Under the sheet hood of a wafer feeder lie an edge sensor, two wafer stops and a belt drive. They need adjusting now and then without taking the hood off. The hood has an opening for this, which must be covered in operation.

- The opening is 136 x 104 mm with 6 mm corner radii, in a flat top of 2 mm steel. Its centre is the datum.
- The hood has four M3 threads, at x = ±76 and y = ±50 mm.
- The cover must come off with one small key, from above.
- A hand may lean on it with 100 N. The nearest moving part passes 22 mm below the hood's top surface.
- It is wiped clean and sits in a clean room at 22 °C, in sight of the operator.
- Make 120 a year.

A flat plate laid over the opening does the job. It needs no bends and no close fit, because it overlaps the edge by 14 mm at the ends and 6 mm along the sides. It measures 164 x 116 mm, with 4 mm corner radii.

It is laser-cut from DC01 steel and powder-coated, so it can match a painted hood and be wiped.

Four 3.4 mm holes match the hood's M3 threads. The threads lie beyond the ends of the opening, so the ends of the plate reach out far enough to leave 4.3 mm of metal outside each hole.

A thickness of 1 mm is enough. Treated as a plate resting on the opening's edges, it sags under a hand by about 0.0143 × 100 × 104² / 19,200 = 0.8 mm. The nearest moving part is 22 mm away.

The model, in build123d:

```python
"""Hatch."""

from functools import cache
from math import dist
from build123d import *

ADD, CUT = Mode.ADD, Mode.SUBTRACT
UP, DOWN, RIGHT, LEFT, BACK, FRONT = (0, 0, 1), (0, 0, -1), (1, 0, 0), (-1, 0, 0), (0, 1, 0), (0, -1, 0)
TURN = {UP: Rot(0, 0, 0), DOWN: Rot(180, 0, 0), RIGHT: Rot(0, 90, 0), LEFT: Rot(0, -90, 0), BACK: Rot(-90, 0, 0), FRONT: Rot(90, 0, 0)}
STANDING = (Align.CENTER, Align.CENTER, Align.MIN)


def pm(half, middle=0):
    return middle - half, middle + half


def grid(us, vs):
    return [(u, v) for u in us for v in vs]


def rect(x0, x1, y0, y1, r=0):
    return [(x0, y0, r), (x1, y0, r), (x1, y1, r), (x0, y1, r)]


def oblong(w, d, r=0, at=(0, 0)):
    return rect(*pm(w / 2, at[0]), *pm(d / 2, at[1]), r)


def at_z(pattern, z):
    return [(x, y, z) for x, y in pattern]


def aim(points, way=UP, frames=(Location(),)):
    """Places at the points of each frame, their z axes along the way."""
    return [frame * Pos(*p) * TURN[way] for frame in frames for p in points]


CLEARANCE = {2: 2.4, 2.5: 2.9, 3: 3.4, 4: 4.5, 5: 5.5, 6: 6.6, 8: 9}
COUNTERBORE = {3: 6.5, 4: 8, 5: 10, 6: 11, 8: 15}
FINE = 1
HATCH_SCREWS = grid(pm(76), pm(50))


def section(axis, at):
    return {"x": Plane.YZ.offset(at), "y": Plane.XZ.offset(-at), "z": Plane.XY.offset(at)}[axis]


def outline(points, plane=Plane.XY):
    """A sketch through the corners (u, v) or (u, v, radius)."""
    with BuildSketch(plane) as sketch:
        with BuildLine():
            Polyline(*[p[:2] for p in points], close=True)
        make_face()
        for r in sorted({p[2] for p in points if len(p) > 2 and p[2]}):
            fillet([v for v in sketch.vertices() if any(p[2:] == (r,) and dist(p[:2], (v.X, v.Y)) < 1e-4 for p in points)], r)
    return sketch.sketch


def push(sketch, length, axis, mode):
    extrude(sketch, length, dir={"x": RIGHT, "y": BACK, "z": UP}[axis], mode=mode)


def slab(points, start, end, axis="z", mode=ADD):
    """An outline extruded along an axis; it is drawn in (x, y), (x, z) or (y, z)."""
    push(outline(points, section(axis, start)), end - start, axis, mode)


def rods(d, length, points, way=UP, mode=ADD):
    with Locations(*aim(points, way)):
        Cylinder(d / 2, length, align=STANDING, mode=mode)


def drill(d, depth, points, way=DOWN):
    rods(d, depth, points, way, CUT)


def bolt_holes(m, depth, points, way=DOWN, counterbore=0):
    drill(CLEARANCE[m], depth, points, way)
    if counterbore:
        drill(COUNTERBORE[m], counterbore, points, way)


@cache
def make_hatch():
    with BuildPart() as p:
        slab(oblong(164, 116, 4), 0, FINE)
        bolt_holes(3, FINE, at_z(HATCH_SCREWS, FINE))
    return p.part


result = make_hatch()
```
